This is the main swinging link of a 160 kg palletizing robot; every kilogram in it loads the shoulder drive. 60 a year. Datum: shoulder axis; x up the arm, y forward, z from the waist axis to the near side.

- Shoulder reducer: face at z −191, 253 pilot, twelve M16 screws on 190, reaching 34 mm into the arm. Peak 11,750 N m. Its old grease leaves through the arm's foot.
- Hub bearing: 140 × 20, z 24 to 44, must float endwise. The crank's hub, 150 in radius, turns beyond z 50 and its neck beyond z 68; its fork reaches deeper, but the crank's centre line stays at least 21° from the arm's.
- Elbow: x 1,220. The forearm, 190 wide over its hubs, is centred on z 50. A 100 mm bearing each side, outer backs 148 from that plane, each held by a 140 mm retainer with six M8 on 122. The levelling triangle turns beyond z 240, its 140 mm nose beyond z 220.
- Balancer pivot: x 1,060, z −300; 40 bore, six M8 on 72; 13.1 kN.
- Stop buffers, 50 mm, push up the arm at (110, 227), z −80 and −10, and at (−95, −200), z −155 and −90.
- The arm carries four more buffers, on M10 studs, for the forearm: in front at x 922, z −30 and 80; behind at x 870, z 20 and 80.
- At the shoulder's zero a 10 mm gauge pin from the turret enters the rear lug at (−70, −215).

Payload deflection: under 0.2 mm. The elbow bearings need grease in place. Dusty hall.

Weight and stiffness matter more than strength here, which points to a closed hollow section in aluminium. A356 in the T6 condition casts well round a core, and sand casting suits 60 a year.

The shaft is 264 mm deep and about 250 wide with 15 mm walls. The payload's 1,570 N bends it about 0.09 mm at the elbow. Peak torque stresses it to only about 10 MPa, and to about three times that at the edge of a 70 mm core opening in the front wall.

The top is a fork with a 200 mm slot, leaving 5 mm each side of the forearm's hubs. Both ears are bored in line, and each has a drilled grease port.

At the foot, the reducer's screws hold in 34 mm of thread, over two diameters, as aluminium needs. The hub bearing's bore is 2 mm deeper than the bearing needs, so it floats.

Two hollow lugs meet the stop buffers. Pads 60 mm wide join the heavy hubs to the front wall, to feed them as they freeze.

The model, in build123d:

```python
"""Lower arm, on the brief's datum. W, and each size called *_W, is a place along z."""

import collections
import functools
import math
from build123d import *

LOWER_ARM = 1220
ARM_W = 50  # middle plane of forearm and drive rod
DRAFT = 1.5
PAD = 2  # machined pads stand this proud of a casting
PITCH = {3: 0.5, 4: 0.7, 5: 0.8, 6: 1, 8: 1.25, 10: 1.5, 12: 1.75, 16: 2, 20: 2.5, 24: 3}
FIXTURE_HOLE = 9  # castings are screwed to the machine's table through these
ZERO_PIN = 10
ZERO_SHOULDER = (226, -18)
HUB = "hub"


def polar(radius, angle):
    return radius * math.cos(math.radians(angle)), radius * math.sin(math.radians(angle))


def ring_of(circle, count, start=0):
    """Points of a bolt circle."""
    return [polar(circle / 2, start + 360 * k / count) for k in range(count)]


FAR_CARRIER_W = -191
CARRIER_PILOT = 5
CARRIER_D = 253
CARRIER_SCREWS = [spot for angle in (3, 21, 39, 57) for spot in ring_of(190, 3, angle)]  # through bolts, four in each of the carrier's posts between its three crankshafts
HUB_BEARING, HUB_FLOAT = (100, 140, 20), 2  # sealed, between crank and lower arm; the reducers locate both links, so its outer ring floats
ARM_SUMP, ARM_OUTLET_R, ARM_OUTLET_W = (150, 4), 62, -168
LUG_W = -300
ARM_FOOT_R, ARM_HALF, ARM_TOP_R, ARM_WALL = 150, 132, 118, 15
ARM_FOOT_W, ARM_NEAR_W, ARM_FAR_W = 45, 63, -190
EAR_NEAR_W, EAR_FAR_W, SLOT_FLOOR = 235, -170, 960
ARM_PLUGS, ARM_PLUG_W, ARM_PLUG_PAD = (328, 550, 775), -62, 110
ARM_BUFFERS, ARM_BUFFERS_W = 922, (-30, 80)
ARM_BACK_BUFFERS, ARM_BACK_BUFFERS_W = 870, (20, 80)  # the forearm's tail meets them when the linkage has opened to 157.5 degrees
FRONT_LUG, FRONT_LUG_Y = (104, -115, 185, 40, 12), 250  # from X and W to X and W, corner radius; how far it stands out
REAR_LUG, REAR_LUG_Y, REAR_LUG_FLOOR = (-100, -185, -30, -60, 12), -238, 170
FRONT_LUG_ROOM, REAR_LUG_POCKET = (122, -97, 167, 20, 8), (-81, -165, -49, -80, 8)  # both lugs are hollow
BALANCER_TOP = 1060
ARM_RING_W, ARM_HUB_W = FAR_CARRIER_W + 46, ARM_FOOT_W - 37  # inner faces of the foot's screw ring and bearing hub
FEED_PAD = 60  # width of the pads that join the hubs to the front wall, through which they are fed as they freeze
ARM_FAR_WALL_W = {340: -188.5, 700: -175.5}  # at its fixture holes
ARM_FIXTURE = [(x, y) for x in ARM_FAR_WALL_W for y in (-85, 85)]
PLUG_HOLE = 70
EAR_PORT, EAR_PORT_PAD = 121, 121  # the elbow's grease ports, from the middle plane and from the axis
TRUNNION_PILOT = 40
TRUNNION_SCREWS = ring_of(72, 6)
MAIN = dict(bearing="30211", hub=95, gap=100, seal=106, back=125.25, front=146.25, outer=148, face=180, screws=ring_of(122, 6))
RETAINER_SPIGOT = 5
RETAINER_WELL = 148
Hole = collections.namedtuple("Hole", "steps lead pitch")
HOLE_TABLE = []


def outline(*spots):
    """A flat face, counter-clockwise round its spots: (x, y, r) is a corner of radius r, (x, y, r, HUB) a hub that the edge wraps."""
    runs = []
    for a, b in zip(spots, spots[1:] + spots[:1]):
        ra, rb = (s[2] if s[-1] == HUB else 0 for s in (a, b))
        span = Vector(b[:2]) - Vector(a[:2])
        heading = math.atan2(span.Y, span.X) + math.asin((ra - rb) / span.length)
        way, right = Vector(math.cos(heading), math.sin(heading)), Vector(math.sin(heading), -math.cos(heading))
        runs.append([Vector(a[:2]) + right * ra, Vector(b[:2]) + right * rb, way])
    arcs = []
    for spot, before, after in zip(spots, runs[-1:] + runs, runs):
        if spot[-1] != HUB:
            trim = spot[2] * math.tan(math.radians(before[2].get_angle(after[2])) / 2)
            before[1], after[0] = before[1] - before[2] * trim, after[0] + after[2] * trim
        if spot[2]:
            arcs.append(Edge.make_tangent_arc(before[1], before[2], after[0]))
    face = Face(Wire(arcs + [Edge.make_line(a, b) for a, b, _ in runs]))
    return face if face.normal_at().Z > 0 else -face


def disc(centre, radius):
    return Face(Wire.make_circle(radius, Plane(origin=(*centre, 0))))


def oblong(x0, y0, x1, y1, radius=0):
    return outline((x0, y0, radius), (x1, y0, radius), (x1, y1, radius), (x0, y1, radius))


def prism(face, low, high, plane=Plane.XY):
    return plane.location * Solid.extrude(Pos(0, 0, low) * face, (0, 0, high - low))


def drafted(face, start, end, edge=0, within=None, draft=DRAFT):
    """A face drawn from the height start to end with draft, trimmed to a second body, its edges rounded."""
    solid = Solid.extrude(Pos(0, 0, start) * face, (0, 0, end - start))
    walls = [f for f in solid.faces() if abs(f.normal_at().Z) < 0.5]
    solid = solid.draft(walls, Plane(origin=(0, 0, start), z_dir=(0, 0, end - start)), draft)
    if within:
        solid = solid.intersect(within).solid()
    if not edge:
        return solid
    sharp = []
    for line in solid.edges():
        middle = line.position_at(0.5)
        sides = [f.normal_at(middle) for f in solid.faces() if line in f.edges()]
        if abs(middle.Z - start) > 0.01 and len(sides) == 2 and sides[0].get_angle(sides[1]) > 20:
            sharp.append(line)
    return solid.fillet(edge, sharp)


def lump(face, low, high, parting, edge=0, within=None, draft=DRAFT):
    """A cast body from low to high, drafted both ways from the parting, or from the two ends of a core."""
    a, b = parting if isinstance(parting, tuple) else (parting, parting)
    middle = [prism(face, a, b)] if b > a else []
    return drafted(face, a, low, edge, within, draft).fuse(*middle, drafted(face, b, high, edge, within, draft)).solid()


def bore(*steps, lead=0, pitch=0):
    """A hole below z = 0: steps of (d, depth), a lead-in chamfer, and the pitch if its first step is a thread."""
    return Hole(steps, lead, pitch)


def tapped(d, depth, lead=0):
    return bore((d, depth), (d - PITCH[d], depth + 2 * PITCH[d]), lead=lead, pitch=PITCH[d])


def grease_port(wall):
    """M10 x 1, for a nipple or a taper plug."""
    return bore((10, 11), (9, wall), pitch=1)


def facing(centre, height, side=1):
    """The place on a face at that height which looks along +Z (side 1) or -Z."""
    return Pos(*centre, height) * Rot(0 if side > 0 else 180, 0, 0)


def hole_body(hole):
    points, depth = [(0, 0), (hole.steps[0][0] / 2 + hole.lead, 0)], hole.lead
    for d, deep in hole.steps:
        points += [(d / 2, -depth), (d / 2, -deep)][0 if depth else 1:]
        depth = deep
    return Solid.revolve(Face(Wire.make_polygon([(r, 0, z) for r, z in points + [(0, -depth)]])), 360, Axis.Z)


def cut(hole, place, points=((0, 0),)):
    """Makes the hole in the piece being built, at each point of that place, and enters it in the hole table."""
    HOLE_TABLE.append((hole, [place * Pos(*point) for point in points]))
    add([at * hole_body(hole) for at in HOLE_TABLE[-1][1]], mode=Mode.SUBTRACT)


def boss(centre, radius, low, high):
    return prism(disc(centre, radius), low, high)


UPRIGHT = Rot(-90, 0, 0)  # turns Z into a link's Y


def trunnion_seat(place):
    cut(bore((TRUNNION_PILOT, 24), lead=1), place)
    cut(tapped(8, 20), place, TRUNNION_SCREWS)


def arm_body(inset, edge):
    """The lower arm's outside, or with an inset the room in it; it is parted on its middle plane, Y = 0."""
    far, top = ARM_FAR_W + inset, LOWER_ARM + 160
    front = outline((-200, far - 4, 0), (250, far - 4, 400), (900, EAR_FAR_W + inset, 400), (top, EAR_FAR_W + inset, 0), (top, EAR_NEAR_W - inset, 0),
                    (915 + 0.42 * inset, EAR_NEAR_W - inset, 40), (750 + 0.42 * inset, ARM_NEAR_W - inset, 40), (300, ARM_NEAR_W - inset, 80), (235, ARM_FOOT_W - PAD - inset, 80), (-200, ARM_FOOT_W - PAD - inset, 0))
    half = ARM_HALF - inset
    side = outline((0, 0, ARM_FOOT_R - inset, HUB), (230, -half, 300), (1000, -half, 600), (LOWER_ARM, 0, ARM_TOP_R - inset, HUB), (1000, half, 600), (230, half, 300))
    return Plane.XZ.location * lump(front, -170, 170, 0, edge, prism(side, -400, 400, Plane.XZ), 1.2)


def arm_slot(grow=0):
    slot = oblong(SLOT_FLOOR - grow, ARM_W - MAIN["gap"] - grow, LOWER_ARM + 200, ARM_W + MAIN["gap"] + grow, 25 + grow)
    return Plane.XZ.location * lump(slot, -160, 160, 0, draft=-1.2)


ARM_FRONT = UPRIGHT * Pos(0, 0, ARM_HALF)  # x along the arm, y away from the near side
ARM_PLUG_FACE, ARM_PLUG_SPOTS = ARM_FRONT * Pos(0, 0, PAD), [(x, -ARM_PLUG_W) for x in ARM_PLUGS]
ARM_BUFFER_SPOTS = [(ARM_BUFFERS, -w) for w in ARM_BUFFERS_W]
ARM_BACK = Rot(90, 0, 0) * Pos(0, 0, ARM_HALF)
ARM_BACK_SPOTS = [(ARM_BACK_BUFFERS, w) for w in ARM_BACK_BUFFERS_W]
ARM_FOOT_FACE = FAR_CARRIER_W - CARRIER_PILOT
ELBOW_WELL = MAIN["outer"] + RETAINER_SPIGOT
ARM_OUTLET = Rot(90, 0, 0) * Pos(0, ARM_OUTLET_W, ARM_FOOT_R)
EAR_PORTS = [Rot(90, 0, 0) * Pos(LOWER_ARM, ARM_W + side * EAR_PORT, EAR_PORT_PAD) for side in (1, -1)]


@functools.cache
def lower_arm_skin():
    with BuildPart() as arm:
        add(arm_body(0, 16))
        add(arm_slot(), mode=Mode.SUBTRACT)
        add(boss((0, 0), 136, ARM_FOOT_FACE, ARM_FOOT_FACE + 20))
        add(boss((0, 0), 85, ARM_FOOT_W - 20, ARM_FOOT_W))
        add(drafted(disc((BALANCER_TOP, 0), 70), EAR_FAR_W + 10, LUG_W, draft=6))
        add([ARM_FRONT * drafted(disc(point, ARM_PLUG_PAD / 2 + 2), -4, PAD, draft=20) for point in ARM_PLUG_SPOTS])
        add([port * drafted(disc((0, 0), 12), -8, 0, draft=6) for port in EAR_PORTS])
        # lugs that meet the turret's buffers
        add(Plane.XZ.location * drafted(oblong(*FRONT_LUG), -100, -FRONT_LUG_Y, 8, draft=3))
        add(Plane.XZ.location * drafted(oblong(*REAR_LUG), 100, -REAR_LUG_Y, 8, draft=3))
        add(Plane.XZ.location * drafted(oblong(*REAR_LUG_POCKET), 1 - REAR_LUG_Y, REAR_LUG_FLOOR, 4, draft=2), mode=Mode.SUBTRACT)
    return arm.part


@functools.cache
def lower_arm_room():
    with BuildPart() as room:
        add(arm_body(ARM_WALL, 8))
        add(arm_slot(ARM_WALL), mode=Mode.SUBTRACT)
        add(boss((LOWER_ARM, 0), 87, -300, 300), mode=Mode.SUBTRACT)  # hubs round the elbow's bearings
        add(boss((0, 0), 115, -250, ARM_RING_W).cut(boss((0, 0), 75, FAR_CARRIER_W + 16, 0)), mode=Mode.SUBTRACT)  # ring for the carrier's screws
        add(boss((0, 0), 90, ARM_HUB_W, 100), mode=Mode.SUBTRACT)
        for x, low, high in ((LOWER_ARM, -300, 300), (0, -250, ARM_RING_W), (0, ARM_HUB_W, 100)):
            add(prism(oblong(x - FEED_PAD / 2, 78, x + FEED_PAD / 2, ARM_FOOT_R), low, high), mode=Mode.SUBTRACT)
        # ribs that the grease ways are drilled in
        add(ARM_OUTLET * prism(oblong(-14, -30, 14, 14, 8), ARM_OUTLET_R - ARM_FOOT_R - 18, 0), mode=Mode.SUBTRACT)
        add([port * prism(oblong(-14, -14, 14, 14, 8), -45, 0) for port in EAR_PORTS], mode=Mode.SUBTRACT)
        add([ARM_FRONT * boss(spot, 26, -45, 0) for spot in ARM_BUFFER_SPOTS] + [ARM_BACK * boss(spot, 26, -45, 0) for spot in ARM_BACK_SPOTS], mode=Mode.SUBTRACT)
        add(prism(oblong(BALANCER_TOP - 110, -ARM_HALF, BALANCER_TOP + 110, ARM_HALF, 10), ARM_FAR_W, EAR_FAR_W + 26), mode=Mode.SUBTRACT)  # thicker wall under the balancer's boss
        add(drafted(disc((BALANCER_TOP, 0), 42), EAR_FAR_W + 30, LUG_W + 36, 10, draft=6))
        add(Plane.XZ.location * drafted(oblong(*FRONT_LUG_ROOM), -60, 18 - FRONT_LUG_Y, 5, draft=2))
        add(Plane.XZ.location * drafted(oblong(*REAR_LUG_POCKET), 106, REAR_LUG_FLOOR - ARM_WALL, 4, draft=2))
    return room.part


def carrier_seat(place):
    cut(bore((CARRIER_D, CARRIER_PILOT), lead=1), place)
    cut(tapped(16, 37), place * Pos(0, 0, -CARRIER_PILOT), CARRIER_SCREWS)


CRANK_SPIGOT = ARM_FOOT_W - HUB_BEARING[2] - 1

with BuildPart() as arm:
    add(lower_arm_skin())
    add(lower_arm_room(), mode=Mode.SUBTRACT)
    carrier_seat(facing((0, 0), ARM_FOOT_FACE, -1))
    cut(bore(ARM_SUMP), facing((0, 0), FAR_CARRIER_W, -1))
    cut(bore((12, ARM_OUTLET_W + 6 - FAR_CARRIER_W - ARM_SUMP[1])), facing((0, -ARM_OUTLET_R), FAR_CARRIER_W + ARM_SUMP[1], -1))
    cut(grease_port(ARM_FOOT_R - ARM_OUTLET_R), ARM_OUTLET)
    for port in EAR_PORTS:
        cut(grease_port(EAR_PORT_PAD - 48), port)
    cut(bore((HUB_BEARING[1], ARM_FOOT_W - CRANK_SPIGOT + HUB_FLOAT), lead=1), facing((0, 0), ARM_FOOT_W))
    for side in (1, -1):
        ear = facing((LOWER_ARM, 0), ARM_W + side * ELBOW_WELL, side)
        cut(bore((RETAINER_WELL, 80)), ear * Pos(0, 0, 80))
        cut(bore((100, ELBOW_WELL), lead=1), ear)
        cut(tapped(8, 20), ear, MAIN["screws"])
    trunnion_seat(facing((BALANCER_TOP, 0), LUG_W, -1))
    cut(bore((PLUG_HOLE, 25), lead=1), ARM_PLUG_FACE, ARM_PLUG_SPOTS)
    cut(tapped(10, 30), ARM_FRONT, ARM_BUFFER_SPOTS)
    cut(tapped(10, 30), ARM_BACK, ARM_BACK_SPOTS)
    cut(bore((ZERO_PIN, 28)), facing(polar(ZERO_SHOULDER[0], ZERO_SHOULDER[1] - 90), REAR_LUG[1], -1))
    for wall in (facing((0, 0), ARM_NEAR_W + 2), facing((0, 0), ARM_FAR_W - 4, -1)):
        cut(bore((FIXTURE_HOLE, 38)), wall, ARM_FIXTURE)

result = arm.part
```
